A pool cleaner's valve is pushed up into a pipe through the floor mouth, and this part keeps it there and lets the owner draw it out with bare fingers. Measure down the pipe from the valve's groove, whose upper wall is the datum. The groove is 2.75 mm high and 49.2 mm across, between shoulders of 45 mm. The valve's soft inlet, 32 mm across, passes through the middle. Slots 13.3 mm wide on two opposite sides open the valve's lower end.

The pipe's bore is about 57.4 mm. It has two opposite windows, 17 mm wide, from 13.7 to 19.7 mm down, in line with the slots. Below about 40 mm the bore opens into the mouth on those sides, where the mouth is about 97 mm wide. In use, suction holds the valve up; with the pump off, this part carries its weight of about 0.2 kg. On removal it must also overcome a 50 mm O-ring. Chlorinated water; 30,000 a year.

The catches must bend each time the valve is changed, which suits PP. A ring 2.6 mm thick, from 32.4 to 48.8 mm across, lies in the valve's groove. When it is pulled, the valve has to follow.

Two tabs, 2.4 mm thick and 13 mm wide at the ring, run down through the slots. Each has a barb that clicks into a window and catches by about 0.8 mm. Taken as a flat strip, a tab bent that far over 17 mm is strained by 3 × 2.4 × 0.8 / (2 × 17²) = 1 %. Its curved section puts the inner edges 1.77 mm from the neutral axis instead of 1.2 mm, which makes it 3 × 1.77 × 0.8 / 17² = 1.5 %. PP still takes that repeatedly.

The tabs carry on into the mouth, where thumb and finger pinch them together to free the barbs. Each ends in an outward ledge, 64 mm across the pair, to pull by against the O-ring's friction.

The mould parts under the ring. A slide on each side forms the outer face of a tab with its barb and ledge.

CAD program (OpenSCAD, mm):

```openscad
// Retainer. X (u) runs up the pipe's axis and Z (w) across the tabs; the upper wall of the valve's groove is at X = 46.65.

$fn = 192;

RIB_DRAFT = tan(0.55);
ENTRY_R = 28.5;
WINDOW_U = 27;
// the ring of the retainer lies in the groove of the valve, and draws it out
RETAINER_U = 44;
RETAINER_T = 2.6;
RETAINER_R = 24.4;
// its two pry tabs reach down into the mouth, where thumb and finger pinch them
ARM_R = ENTRY_R - 0.1;
ARM_T = 2.4;
ARM_W = 13;
ARM_END = -4;
// a ledge on each tab to pull by
PULL_R = 32;
PULL_T = 2.4;
BARB_R = ENTRY_R + 1;
BARB_U = WINDOW_U + 0.05;
BARB_L = 4.5;
BARB_W = 7;
INLET_R = 13;

inner = ARM_R - ARM_T;
top = RETAINER_U + RETAINER_T;

// A profile of points (u, radius), turned about the X axis.
module revolve_x(points) {
    rotate([0, 90, 0])
        rotate_extrude()
            polygon([for (p = points) [p[1], p[0]]]);
}

// The slab between the drafted sides of the two pry tabs.
module tab_sides(reach = PULL_R + 1) {
    tip = ARM_W / 2 - (top - ARM_END) * RIB_DRAFT;
    rotate([90, 0, 0])
        linear_extrude(height = 2 * reach, center = true)
            polygon([[ARM_END, -tip], [top, -ARM_W / 2], [top, ARM_W / 2], [ARM_END, tip]]);
}

root = [
    [RETAINER_U - 1.2, inner],
    [RETAINER_U, inner - 1.2],
    [RETAINER_U, RETAINER_R - 1],
    [top, RETAINER_R - 1],
    [top, ARM_R - 1],
    [top - 1.5, ARM_R]
];
ledge = [
    [ARM_END + PULL_T + 0.6, ARM_R],
    [ARM_END + PULL_T, ARM_R + 0.6],
    [ARM_END + PULL_T - 0.2, PULL_R],
    [ARM_END + 0.8, PULL_R],
    [ARM_END, PULL_R - 1.5],
    [ARM_END, inner + 0.5]
];

module barbs() {
    intersection() {
        revolve_x([
            [BARB_U, ARM_R - 1],
            [BARB_U + BARB_L, ARM_R - 1],
            [BARB_U + BARB_L, ARM_R],
            [BARB_U + 0.8, BARB_R],
            [BARB_U, BARB_R]
        ]);
        cube([2 * top, 2 * PULL_R, BARB_W], center = true);
    }
}

module tabs() {
    intersection() {
        revolve_x(concat(root, ledge));
        tab_sides();
    }
}

module ring() {
    revolve_x([
        [RETAINER_U, INLET_R + 3.2],
        [top - 0.4, INLET_R + 3.25],
        [top, INLET_R + 3.6],
        [top, RETAINER_R - 0.4],
        [top - 0.4, RETAINER_R - 0.03],
        [RETAINER_U, RETAINER_R]
    ]);
}

union() {
    tabs();
    barbs();
    ring();
}
```
